Behind the control panel of an outdoor load carrier, a sheet-metal hood covers the live terminals. This seal lies between the two.

- Hood: open rim 184 x 58 mm outside, walls 1.5 mm. Ears on the short sides reach 114 mm from the middle.
- Panel: 245 wide and 72 high. The hood's middle is 35 mm below its top edge; the first 4 mm under that edge are a bend and not flat.
- Two studs, 106 mm each side of the middle, with sleeves 10 mm across that hold hood and panel 4 mm apart.
- Splash water from all sides; the hood comes off for service.
- 200 a year.

The sleeves fix the gap at 4 mm, so I take closed-cell foam 6 mm thick. It is squeezed by a third, enough to follow thin sheet, and it springs back when the hood comes off.

The seal is one closed frame, 228 x 62 mm outside with a 177 x 51 mm opening. It reaches 2 mm to each side of the hood's wall, so a slightly shifted hood still lands on foam. Upward that uses all the flat there is, right to the panel's bend. At the ends it widens under the ears.

Two 10.5 mm holes slip over the sleeves and place its ends. They don't hold the long sides: each is a strip 5.5 mm wide and 177 mm long, which in soft foam (120 kg/m³, 0.3 N/mm²) sags about 4 mm on the upright panel, more than the 2 mm that it reaches beside the hood's wall. So the foam must be ordered with a self-adhesive back, which sticks to the panel and stays there when the hood comes off. A steel-rule die cuts outline, opening and holes in one stroke, and such a die is cheap enough for 200 a year.

The part in CadQuery (millimetres):

```python
"""Hood gasket. Drawn free, so it stands into panel and hood by its squeeze."""

import cadquery as cq

FOAM_T = 6
LID_T = 1.5  # the hood's sheet, bent to a radius of its thickness
HOOD_W = 184
HOOD_H = 58
HOOD_EAR = 22
HOOD_STUD_X = 106
HOOD_LAND = 2
GASKET_OUTLINE, GASKET_EYE = (HOOD_W + 2 * HOOD_EAR, HOOD_H + 2 * HOOD_LAND, 4), 10.5  # length, width, corner; hole for a sleeve
GASKET_OPENING = (*(size - 2 * (LID_T + HOOD_LAND) for size in (HOOD_W, HOOD_H)), 2)

opening = (
    cq.Workplane("XY")
    .rect(*GASKET_OPENING[:2])
    .extrude(FOAM_T)
    .edges("|Z")
    .fillet(GASKET_OPENING[2])
)

gasket = (
    cq.Workplane("XY")
    .rect(*GASKET_OUTLINE[:2])
    .extrude(FOAM_T)
    .edges("|Z")
    .fillet(GASKET_OUTLINE[2])
    .cut(opening)
    .faces(">Z")
    .workplane(origin=(0, 0, FOAM_T))
    .pushPoints([(-HOOD_STUD_X, 0), (HOOD_STUD_X, 0)])
    .hole(GASKET_EYE)
)

result = gasket
```
